The fan box of a range hood needs a removable lid. The fan hangs below it; the outlet collar and the electrics stand on it. Sizes are from the wall (y), centreline (x) and the lid's underside.

- Box: 270 mm wide outside, front at y 268. Its front corners are bevelled by 15 x 15 mm, and its edge ends 1 mm below the lid's underside. M4 nuts in both sides at y 60 and 210, 10 mm down. A back plate with its face at y 3 rises 12 mm.
- Fan outlet: 135 x 110 mm, centred at y 75; 3.5 mm screws at x ±93, y 48 and 120.
- Electrics: M4 fixings at (-56, 241), (96, 193) and (±127.5, 217); M4 earth stud at (92, 211).
- Cables: grommets for 16 mm holes in 1 mm sheet at (14, 215) and (14, 245).
- Load: a 3 kg motor plus its casing, with vibration.
- Keep air leakage round the edges low.
- Greasy air. 30,000 a year.

One pierced and folded sheet can be lid, fan hanger and electrics tray. Galvanised steel, 1 mm thick, suits the grommets and gives pressed-in nuts something to hold.

Flat, the sheet would drum under a 3 kg motor. Skirts 18 mm deep on the front and sides stiffen it and lap outside the box, which also lengthens the leak path. At the box's two bevelled corners they stand clear of it: there a slit 21 mm long and 1 mm high stays open at each, together 42 mm² or 0.3% of the fan outlet. At the rear a 12 mm upstand lies against the back plate. The folds stop at least 2.5 mm short of the corners, so no corner has to be drawn or welded.

The side screws pass 4.8 mm holes, which leaves some play to line up with the box. The lid also has play across its width: inside it measures 270.5 mm between the side skirts, 0.5 mm more than the box outside. Folding varies by a few tenths, so at just 270 mm some lids would jam. The screws draw the side skirts in. Even if these stayed 0.25 mm clear along their whole 259 mm, the two gaps would come to 130 mm², 0.9% of the fan outlet. The depth, 265 mm from upstand to front skirt, needs no play: the upstand stands in front of the back plate, so a lid folded slightly short or long still goes on and only leaves a gap of a few tenths at the rear or front. The electrics' four fixings are 5.4 mm holes for clinch nuts, so these screws can be driven from above after the lid is on. The fan outlet has 20 mm corner radii.

CAD program (FreeCAD, mm):

```python
"""Box top. The wall is at y = 0 and the front lies toward -y; the lid's underside is at z = 324."""

import math

import FreeCAD as App
import Part
from FreeCAD import Vector

PLATE = 1.0
THICK = 2
RELIEF = 1.5  # beside a bend
CLEAR = 3.8
CLINCH_HOLE, M4_CLEAR = 5.4, 4.8  # M4 screws in sheet go into clinch nuts
GROMMET_HOLE = 16
BOX_W = 270
BOX_D = 268
LID_Z = 324
LID_SKIRT = 18
LID_UPSTAND = 12
SIDE_PLAY = 0.5  # between the side skirts and the box, both sides together
BOX_REAR = THICK + PLATE
LID_SCREWS = [(y, LID_Z - 10) for y in (-60, -210)]
SCROLL_HALF = 70
SCROLL_WALL = 2.5
NECK_FRONT = 24
NECK_REAR = 134
WHEEL_Y = -154
COLLAR_Y = -84
COLLAR_SCREWS = [(x, y) for x in (-93, 93) for y in (-36, 36)]
TRAY_Y = -217
TRAY_SCREWS = [(-56, -24), (96, 24)]
COVER_SCREWS = [(-127.5, 0), (127.5, 0)]
GROMMETS = [(14, 2), (14, -28)]
EARTH_AT = (92, 6)

half, low = (BOX_W + SIDE_PLAY) / 2, LID_Z - LID_SKIRT
inner, outer = PLATE, 2 * PLATE  # bend radii


def rounded_face(corners):
    """Face with square corners, each given as (point, radius)."""
    edges = []
    following = corners[1:] + corners[:1]
    after = corners[2:] + corners[:2]
    for (p, rp), (q, rq), (s, _) in zip(corners, following, after):
        v, w = (q - p).normalize(), (s - q).normalize()
        start, end = q - v * rq, q + w * rq
        edges.append(Part.makeLine(p + v * rp, start))
        if rq:
            middle = q + (w - v) * (rq * (1 - math.sqrt(0.5)))
            edges.append(Part.Arc(start, middle, end).toShape())
    return Part.Face(Part.Wire(edges))


# Top with the two side skirts
start, end = BOX_REAR + 2 * PLATE + RELIEF, BOX_D - PLATE - RELIEF
sides = rounded_face([
    (Vector(-half - PLATE, -start, low), 0),
    (Vector(-half - PLATE, -start, LID_Z + PLATE), outer),
    (Vector(half + PLATE, -start, LID_Z + PLATE), outer),
    (Vector(half + PLATE, -start, low), 0),
    (Vector(half, -start, low), 0),
    (Vector(half, -start, LID_Z), inner),
    (Vector(-half, -start, LID_Z), inner),
    (Vector(-half, -start, low), 0),
]).extrude(Vector(0, start - end, 0))

# Top with the front skirt and the rear upstand
width = BOX_W - 2 * (PLATE + RELIEF)
front_rear = rounded_face([
    (Vector(-width / 2, -BOX_D - PLATE, low), 0),
    (Vector(-width / 2, -BOX_D - PLATE, LID_Z + PLATE), outer),
    (Vector(-width / 2, -BOX_REAR - PLATE, LID_Z + PLATE), inner),
    (Vector(-width / 2, -BOX_REAR - PLATE, LID_Z + LID_UPSTAND), 0),
    (Vector(-width / 2, -BOX_REAR, LID_Z + LID_UPSTAND), 0),
    (Vector(-width / 2, -BOX_REAR, LID_Z), outer),
    (Vector(-width / 2, -BOX_D, LID_Z), inner),
    (Vector(-width / 2, -BOX_D, low), 0),
]).extrude(Vector(width, 0, 0))

top = sides.fuse(front_rear).removeSplitter()

# Scroll neck opening
neck_half = SCROLL_HALF - SCROLL_WALL
neck = rounded_face([
    (Vector(-neck_half, WHEEL_Y + NECK_FRONT, LID_Z), 20),
    (Vector(neck_half, WHEEL_Y + NECK_FRONT, LID_Z), 20),
    (Vector(neck_half, WHEEL_Y + NECK_REAR, LID_Z), 20),
    (Vector(-neck_half, WHEEL_Y + NECK_REAR, LID_Z), 20),
]).extrude(Vector(0, 0, PLATE))
top = top.cut(neck)

# Holes in the top
for y, places, d in (
    (COLLAR_Y, COLLAR_SCREWS, CLEAR),
    (TRAY_Y, GROMMETS, GROMMET_HOLE),
    (TRAY_Y, [EARTH_AT], 4),
    (TRAY_Y, TRAY_SCREWS + COVER_SCREWS, CLINCH_HOLE),
):
    for dx, dy in places:
        top = top.cut(Part.makeCylinder(d / 2, PLATE, Vector(dx, y + dy, LID_Z)))

# Lid screws through both side skirts
for y, z in LID_SCREWS:
    top = top.cut(
        Part.makeCylinder(M4_CLEAR / 2, 2 * BOX_W, Vector(-BOX_W, y, z), Vector(1, 0, 0))
    )

result = top
Part.show(result)
```
